Two circuit boards stand upright across a small robot, between its floor and its deck frame. Design their support, which also props the frame. The datum is the floor's top over the middle of the axle; x right, y forward, z up, in mm.

- Floor: M4 nuts at x ±80, y -52.
- Deck frame: underside at z 130, M3 clearance holes at x ±55, y -26.
- Posts 10 in diameter at x ±84, y -32.
- Boards: front faces at y -48, centres at z 85. One is 146 x 78 at x -40, with holes on 136 x 68; the other is 76 x 78 at x 75, with holes on 66 x 68. All holes are for M3.

Both boards also have plugs on their front faces, 10 to 40 tall, with leads. They lie within x -84 to 8, z 95 to 108 on the wide board, and x 43 to 107, z 65 to 94 on the other. A palm blow of 130 N on the deck may come down through this part. Dry indoor air; 30 a year.

One folded sheet can do both jobs: 2 mm 5052, laser-cut, bent and anodised.

The panel is 228 x 80 mm, with its rear face at y -40, so it passes 1 mm behind the posts. Press-in standoffs in 4.2 mm holes hold the boards 8 mm off it. The plugs on the boards' front faces are taller than that, so two windows, 126 x 52 and 68 x 52 mm, let them and their leads through.

Two legs, 18 mm wide, end in 22 mm feet that bend rearward to the floor nuts. At the top a flange 140 mm wide bends forward under the frame. It fits between the posts, whose inner sides are 158 mm apart, and has holes for two press-in nuts.

If one leg took the whole blow, it would see 130 / (18 x 2) = 3.6 MPa. Bending is harder on the sheet: the legs stand under the windows, so the blow reaches them through the strip below, which is 14 mm deep and spans 160 mm from leg to leg. With all of it on the upright between the windows, at x 31.5, the moment is 130 x 111.5 x 48.5 / 160 = 4,400 N mm. Over 2 x 14² / 6 = 65 mm³ that makes 67 MPa. 5052-H32 yields at 160 MPa or more, so the strip holds.

The model, in FreeCAD:

```python
"""Board carrier. Stands on two feet and props the deck frame; origin on the floor, in its rear face."""

import math

import FreeCAD as App
import Part
from FreeCAD import Vector

M4_CLEAR = 4.5
CLINCH_M3 = 4.2
CHASSIS_T = 3
FLOOR_Z = 65
FLOOR_TOP = FLOOR_Z + CHASSIS_T
BATTERY_Y = -159
TRAY_SCREWS = (168, 66)
POST_L = 130
BOARD_H = 78
BOARD_MARGIN = 5
BOARD_Z = 153
CONTROLLER_W, CONTROLLER_X, DRIVER_W, DRIVER_X = 146, -40, 76, 75
CARRIER_Y, CARRIER_T, CARRIER_HALF = -40, 2, 114  # its rear face
CARRIER_LEG_X, CARRIER_LEG_W, CARRIER_FOOT, CARRIER_FOOT_SCREW = 80, 18, 22, 14
CARRIER_FLANGE_W, CARRIER_FLANGE, CARRIER_FLANGE_SCREWS = 140, 20, (110, 14)
CARRIER_WINDOWS = [(-40, 126, 52), (74, 68, 52)]  # x and sizes


def grid(size_x, size_y, x=0, y=0):
    """The four corners of a hole pattern."""
    return [(x + i * size_x / 2, y + j * size_y / 2) for j in (-1, 1) for i in (-1, 1)]


def bent_section(x, middle_line, thickness, inner_radius):
    """The section of a bent sheet or strap."""
    start, corner, end = [Vector(x, y, z) for y, z in middle_line]
    u = (start - corner).normalize()
    v = (end - corner).normalize()
    half = thickness / 2
    outer_radius = inner_radius + thickness
    centre = corner + (u + v) * (inner_radius + half)
    diagonal = (u + v) * (1 / math.sqrt(2))

    inner = [centre - d * inner_radius for d in (v, diagonal, u)]
    outer = [centre - d * outer_radius for d in (u, diagonal, v)]
    edges = [
        Part.LineSegment(start + v * half, inner[0]).toShape(),
        Part.Arc(*inner).toShape(),
        Part.LineSegment(inner[2], end + u * half).toShape(),
        Part.LineSegment(end + u * half, end - u * half).toShape(),
        Part.LineSegment(end - u * half, outer[0]).toShape(),
        Part.Arc(*outer).toShape(),
        Part.LineSegment(outer[2], start - v * half).toShape(),
        Part.LineSegment(start - v * half, start + v * half).toShape(),
    ]
    return Part.Face(Part.Wire(edges))


def rounded_plate(x, z, size_x, size_z, thickness, radius):
    """An upright plate with round corners, centred on x and z."""
    plate = Part.makeBox(size_x, thickness, size_z, Vector(x - size_x / 2, 0, z - size_z / 2))
    return plate.makeFillet(radius, [e for e in plate.Edges if e.BoundBox.YLength > thickness / 2])


def board_holes(width, height, x=0, y=0):
    return grid(width - 2 * BOARD_MARGIN, height - 2 * BOARD_MARGIN, x, y)


FLOOR_SCREWS = grid(*TRAY_SCREWS, 0, BATTERY_Y) + [(x, CARRIER_Y + CARRIER_T - CARRIER_FOOT_SCREW) for x in (-CARRIER_LEG_X, CARRIER_LEG_X)]
FLANGE_SCREWS = [(side * CARRIER_FLANGE_SCREWS[0] / 2, CARRIER_Y + CARRIER_FLANGE_SCREWS[1]) for side in (-1, 1)]
BOARD_SCREWS = board_holes(CONTROLLER_W, BOARD_H, CONTROLLER_X, BOARD_Z) + board_holes(DRIVER_W, BOARD_H, DRIVER_X, BOARD_Z)

t, mid = CARRIER_T, CARRIER_T / 2
middle = BOARD_Z - FLOOR_TOP

carrier = rounded_plate(0, middle, 2 * CARRIER_HALF, BOARD_H + 2, t, 3)
straps = []
foot = [(t - CARRIER_FOOT, mid), (mid, mid), (mid, middle)]
for x in (-CARRIER_LEG_X, CARRIER_LEG_X):
    straps.append(bent_section(x - CARRIER_LEG_W / 2, foot, t, t).extrude(Vector(CARRIER_LEG_W, 0, 0)))
flange = [(mid, middle), (mid, POST_L - mid), (CARRIER_FLANGE, POST_L - mid)]
straps.append(bent_section(-CARRIER_FLANGE_W / 2, flange, t, t).extrude(Vector(CARRIER_FLANGE_W, 0, 0)))
carrier = carrier.multiFuse(straps).removeSplitter()

cuts = [rounded_plate(x, middle, w, h, t, 3) for x, w, h in CARRIER_WINDOWS]
for x, z in BOARD_SCREWS:
    cuts.append(Part.makeCylinder(CLINCH_M3 / 2, t, Vector(x, 0, z - FLOOR_TOP), Vector(0, 1, 0)))
for x, y in FLOOR_SCREWS[4:]:
    cuts.append(Part.makeCylinder(M4_CLEAR / 2, t, Vector(x, y - CARRIER_Y, 0)))
for x, y in FLANGE_SCREWS:
    cuts.append(Part.makeCylinder(CLINCH_M3 / 2, t, Vector(x, y - CARRIER_Y, POST_L - t)))
carrier = carrier.cut(cuts).removeSplitter()

result = carrier
Part.show(result)
```
